The lift's gear motor (6.2 kg) hangs on an upright bracket that stands on the vehicle's base plate. The motor must slide out lengthwise for service with its bracket on.

Datum: the motor's axis and the gearbox's face. The milled bed is 49 below the axis. It has 9 mm holes 33 to each side and 10 mm dowel holes 19 to each side, all entered from below, in one row 7.5 in front of the face. The gearbox has a 60 pilot, 3 high, and four M6 threads on a 70 circle at 45 degrees. Its gear's middle is 34.5 in front of the face.

At full torque the tooth force is 1.9 kN, vertical, 39 to one side of the axis. A cross shaft comes down to 39.5 above the axis, and the doorway for removal is 88 wide. 300 a year.

Gear mesh depends on this bracket, so pilot, foot and dowel holes must agree. I mill it from 6061-T6 plate in few set-ups; aluminium cuts fast and is strong enough here.

It is 82 wide, to pass the 88 mm doorway. It ends 36 above the axis, 3.5 under the cross shaft at its lowest. The 60 bore centres the gearbox, and four 6.6 holes take its screws.

The tooth force acts 27 in front of the plate's middle and bends it. Beside the bore only 22 mm of width remains, so I take 15 of thickness: 1940 × 27 / (22 × 15² / 6) = 63 MPa, and the motor's weight adds little.

The foot has two M8 threads, 15 deep since they are in aluminium, and between them two 10 mm dowel holes, 14 deep. The dowels put the gear back in mesh after service.

The part in CadQuery (millimetres):

```python
"""Motor mount."""

import cadquery as cq

CLEAR = {3: 3.4, 4: 4.5, 5: 5.5, 6: 6.6, 8: 9, 10: 11}  # ISO 273 clearance holes
PEG_D = 10
PEG_HOLE = 14
BASE_Z = 28
BASE_T = 8
FLOOR_Z = BASE_Z + BASE_T
MILLED = 1
BED_Z = FLOOR_Z - MILLED
PIVOT_Z = 84  # height of the motor's axis above the ground
MOUNT_W, MOUNT_T, MOUNT_TOP, MOUNT_PILOT, MOUNT_PCD, MOUNT_SCREWS, MOUNT_PEGS = 82, 15, 120, 60, 70, 66, 38
FOOT_THREAD = 15

mount = (
    cq.Workplane("XY", origin=(0, BED_Z - PIVOT_Z, 0))
    .box(MOUNT_W, MOUNT_TOP - BED_Z, MOUNT_T, centered=(True, False, False))
    .edges("|Z and >Y")
    .fillet(4)
    .faces(">Z")
    .workplane(origin=(0, 0, 0))
    .hole(MOUNT_PILOT)
    .faces(">Z")
    .workplane(origin=(0, 0, 0))
    .polarArray(MOUNT_PCD / 2, 45, 360, 4)
    .hole(CLEAR[6])
)

# The tapped and the reamed holes in the foot
foot = cq.Workplane("XZ", origin=(0, BED_Z - PIVOT_Z, MOUNT_T / 2))
for apart, d, depth in ((MOUNT_SCREWS, 8, FOOT_THREAD), (MOUNT_PEGS, PEG_D, PEG_HOLE)):
    mount = mount.copyWorkplane(foot).pushPoints([(-apart / 2, 0), (apart / 2, 0)]).hole(d, depth)

result = mount
```
